A 42 kg circuit breaker stands in its cabinet on two side brackets, and is hoisted by them. This is the left one; 4,000 are needed a year.

Datum: mounting face z = 0, front end of the foot y = 0, breaker's side face x = 0, outward positive.

- Breaker's side: four M6 threads at (y, z) = (135, 62), (195, 62), (135, 165), (195, 165).
- Cabinet: M10 bolts with 20 mm washers at x = 17, y = 12 and 162.
- An M10 earth bolt at (60, 50) and a pressed-in M6 earth stud at (68, 14), both with bare metal contact.
- Lifting: a shackle pin up to 22 mm at y = 116, over the centre of mass. The shackle must pass behind the metal. One side may briefly carry everything, 410 N.
- Room: x up to 35, z up to 305; above z = 240 the cover takes everything before y = 85.
- Behind the bracket: the case's wall at x = -6, with ribs and bosses out to x = 0. Above z = 311 the hood and its screws stand out to x = 5.
- Indoors, visible from the side.

One sheet can be foot, side plate and lifting ear, so I laser cut it from 3 mm DC01 and fold it three times. The foot turns outward and is 28 mm wide. Past the bend its flat begins 6 mm from the breaker, and the washer at 7 to 27 mm just lies on it.

Between z = 190 and 235 the sheet steps out, and it stands upright above, with its inner face at x = 31 and its outer one at 34, inside the room of 35. A shackle with a 22 mm pin is about 19 mm thick. If the sheet only leaned out by 6 mm over 50, about 9 mm would be free between the hole and the case's wall, and beside the ribs and the hood's screws only 1 mm, which misses this need by 18 mm. With the step, a D shackle clears the hood's screws by 31 - 19 - 5 = 7 mm, and the ribs by more. A bow shackle bulges about 10 mm further and would still touch. The jaw is about 32 mm wide, so washers on the pin must fill it outside the sheet, or the shackle tips against the hood. The load then hangs in the jaw's middle, at x = 47, and with all the weight on one side the step bends at 410 x 45.5/(124 x 3²/6) = 100 MPa, which DC01 bears. The 24 mm hole leaves 15 mm of metal above it: 410/(2 x 15 x 3) = 4.6 MPa when one side carries all. The front edge slopes back to y = 92 by z = 203, clear of the cover.

Screw holes are 6.6 for M6, 11 for the earth bolt and 12 in the foot, which gives the M10 bolts some room to line up. Two smaller holes, 9 and 6 mm, lie at the foot's rear. The bracket is powder coated, with the earth points masked.

CAD program (build123d, mm):

```python
"""Left bracket. x is measured from the breaker's middle: the brief's side face is at x = -153, and outward is negative."""

from math import asin, atan2, cos, degrees, dist, radians, sin
from build123d import *

def polar(radius, angle, centre=(0, 0)):
    return (centre[0] + radius * cos(radians(angle)), centre[1] + radius * sin(radians(angle)))


def heading(a, b):
    return degrees(atan2(b[1] - a[1], b[0] - a[0]))


def about(middle, width):
    return (middle - width / 2, middle + width / 2)


CLEAR = {3: 3.4, 4: 4.5, 5: 5.5, 6: 6.6, 8: 9, 10: 11}  # clearance holes
SEAT_X = 153  # side bosses for the brackets and the hood
BRACKET_T, BRACKET_L, FOOT_X = 3, 216, 181
BRACKET_EDGE = [(0, 140), (12, 151), (30, 152), (92, 203), (92, 288)]
FOOT_HOLE_X = 170
FOOT_HOLES = [(12, 12), (162, 12), (189, 9), (208, 6)]  # y, diameter; the first two take M10
BRACKET_SCREWS = [(y, z) for y in (135, 195) for z in (62, 165)]
SLING_HOLE, SLING_Y, SLING_WEB = 24, 116, 15  # over the centre of mass, so that the breaker hangs level
SLING_STEP, SLING_OUT = (190, 235), 31  # between these heights the bracket steps out, so that a shackle passes behind its web
EARTH_AT = (60, 50)
BOND_THREAD = 6
BRACKET_BOND = (68, 14)
CUT = Mode.SUBTRACT
AXES = {"x": (1, 0, 0), "y": (0, 1, 0), "z": (0, 0, 1)}


def plane(axis, at):
    """The sketch plane across an axis; its coordinates are (y, z), (x, z) or (x, y)."""
    return {"x": Plane.YZ.offset(at), "y": Plane.XZ.offset(-at), "z": Plane.XY.offset(at)}[axis]


def belt(*discs):
    """A sketch whose edge runs anticlockwise round discs (centre, radius): 0 is a corner, a negative radius a hollow."""
    following = discs[1:] + discs[:1]
    normals = [heading(a, b) - 90 + degrees(asin((ra - rb) / dist(a, b))) for (a, ra), (b, rb) in zip(discs, following)]
    with BuildSketch() as sketch:
        with BuildLine():
            for (a, ra), (b, rb), into, out in zip(discs, following, normals, normals[1:] + normals[:1]):
                Line(polar(ra, into, a), polar(rb, into, b))
                if rb:
                    wrap = (out - into) % 360 if rb > 0 else -((into - out) % 360)
                    ThreePointArc(polar(rb, into, b), polar(rb, into + wrap / 2, b), polar(rb, out, b))
        make_face()
    return sketch.sketch


def outline(*corners, radius=0):
    """A polygon of corners (u, v) or (u, v, radius)."""
    if sum(a[0] * b[1] - a[1] * b[0] for a, b in zip(corners, corners[1:] + corners[:1])) < 0:
        corners = corners[::-1]
    discs = []
    for before, corner, after in zip(corners[-1:] + corners, corners, corners[1:] + corners[:1]):
        turn = (heading(corner, after) - heading(before, corner) + 180) % 360 - 180
        r = (corner[2] if len(corner) > 2 else radius) * (1 if turn > 0 else -1)
        discs.append((polar(r / cos(radians(turn / 2)), heading(before, corner) + 90 + turn / 2, corner), r))
    return belt(*discs)


def strip(thickness, radius, *path):
    """The section of a bent sheet along its middle line, with this inside radius."""
    ways = [heading(a, b) for a, b in zip(path, path[1:])]
    left, right = [], []
    for point, into, out in zip(path, ways[:1] + ways, ways + ways[-1:]):
        turn = (out - into + 180) % 360 - 180
        for side, edge in ((1, left), (-1, right)):
            corner = polar(side * thickness / 2 / cos(radians(turn / 2)), into + 90 + turn / 2, point)
            edge.append((*corner, (radius if side * turn > 0 else radius + thickness) if turn else 0))
    return outline(*right, *left[::-1])


def circles(diameter, *centres):
    with BuildSketch() as sketch:
        with Locations(*(centres or [(0, 0)])):
            Circle(diameter / 2)
    return sketch.sketch


def pad(axis, start, end, sketch, draft=0, mode=Mode.ADD, blend=0):
    """Extrudes a sketch along an axis from start to end. On a moulding it narrows by the draft (widens, if that is negative), and the blend rounds its far end."""
    base, way = plane(axis, start), Vector(AXES[axis]) * (1 if end > start else -1)
    prisms = extrude(sketch.moved(base.location).faces(), amount=abs(end - start), dir=way, mode=Mode.PRIVATE if draft else mode)
    if draft:
        neutral, depth = Plane(base.origin, z_dir=way), Axis(base.origin, way)
        tapers = [prism.draft(prism.faces().filter_by(base, reverse=True), neutral, draft) for prism in prisms.solids()]
        add([taper.fillet(blend, taper.faces().sort_by(depth)[-1].edges()) if blend else taper for taper in tapers], mode=mode)


def pocket(axis, start, end, sketch, draft=0, blend=0):
    pad(axis, start, end, sketch, draft, CUT, blend)


def make_right_bracket():
    t, (*edge, (ear_front, top)) = BRACKET_T, BRACKET_EDGE
    x, (step_low, step_top) = SEAT_X + t / 2, SLING_STEP
    ear = x + SLING_OUT
    with BuildPart() as bracket:
        pad("y", 0, BRACKET_L, strip(t, t, (ear, top), (ear, step_top), (x, step_low), (x, t / 2), (FOOT_X, t / 2)))
        pad("x", SEAT_X, ear + t, outline((0, 0, 0), *edge, (ear_front, top + t, 0), (BRACKET_L, top + t, 0), (BRACKET_L, 0, 0), radius=5), mode=Mode.INTERSECT)
        fillet(bracket.faces().sort_by(Axis.Z)[-1].edges().sort_by(SortBy.LENGTH)[:2], 5)
        for y, diameter in FOOT_HOLES:
            pocket("z", 0, t, circles(diameter, (FOOT_HOLE_X, y)))
        pocket("x", *about(x, t), circles(CLEAR[6], *BRACKET_SCREWS) + circles(BOND_THREAD, BRACKET_BOND))
        pocket("x", *about(ear, t), circles(SLING_HOLE, (SLING_Y, top - SLING_WEB - SLING_HOLE / 2)))
    return bracket.part


with BuildPart() as bracket:
    add(make_right_bracket())
    mirror(about=Plane.YZ, mode=Mode.REPLACE)
    pocket("x", -SEAT_X, -SEAT_X - BRACKET_T, circles(CLEAR[10], EARTH_AT))

result = bracket.part
```
